- Joins the slider of a rodless air cylinder to the two arms of a carton hold-down, on a robot's gripper.
- Datum: the middle of the slider's face.
- Slider: four M6 threads on a 40 mm square.
- Arms: 12 mm thick and 60 mm high. They butt against the same side as the slider, 150 mm to the left and right, each with two M6 threads 36 mm apart in height.
- Side plates of the gripper stand 232 mm to either side.
- Load: 200 N upward from the carton, 235 mm out along the arms, shared by both.
- The plate at the arms' ends should stay level within a couple of millimetres. Keep it light.
- 80 pieces a year.

The arms pull on this piece far from the slider, so it is twisted more than bent. Each arm brings 100 N × 0.235 m = 23.5 N m, over 130 mm from the slider's screws.

A flat bar of 60 × 12 mm in 6061-T6 turns by about 0.004 rad under that. At the carton it amounts to 0.9 mm, which the brief allows. Twist falls with the cube of thickness, so an 8 mm bar would give some 3 mm and is out. The stress is only about 9 MPa.

The height of 60 mm matches the arms' ends, and the length of 320 mm leaves 10 mm beyond the screws' centres. All eight holes are plain 6.6 mm clearance holes drilled square through, so every screw goes in from one side. Sawing a stock bar and drilling it in one clamping is all it needs.

The part in build123d (millimetres):

```python
"""Press yoke."""

from build123d import *

CLEAR = {3: 3.4, 4: 4.5, 5: 5.5, 6: 6.6, 8: 9, 10: 11, 12: 13.5, 16: 17.5, 20: 22, 24: 26}  # ISO 273, medium


def corners(dx, dy, z=0):
    return [Pos(sx * dx / 2, sy * dy / 2, z) for sx in (-1, 1) for sy in (-1, 1)]


def join(solid, *places):
    add([at * solid for at in places] or solid)


def block(x0, x1, y0, y1, z0, z1, corner=0):
    with BuildPart() as part:
        with BuildSketch(Plane.XY.offset(z0)):
            with Locations(((x0 + x1) / 2, (y0 + y1) / 2)):
                RectangleRounded(x1 - x0, y1 - y0, corner) if corner else Rectangle(x1 - x0, y1 - y0)
        extrude(amount=z1 - z0)
    return part.part


PRESS_ARM_YS = (-150, 150)
PRESS_ARM = (12, 60)
SLIDER_BOLTS = corners(40, 40)
YOKE_BOLTS = corners(36, PRESS_ARM_YS[1] - PRESS_ARM_YS[0])

(t, high), half = PRESS_ARM, PRESS_ARM_YS[1] + 10
with BuildPart() as yoke:
    join(block(-high / 2, high / 2, -half, half, 0, t))
    with Locations(SLIDER_BOLTS + YOKE_BOLTS):
        Hole(CLEAR[6] / 2)

result = yoke.part
```
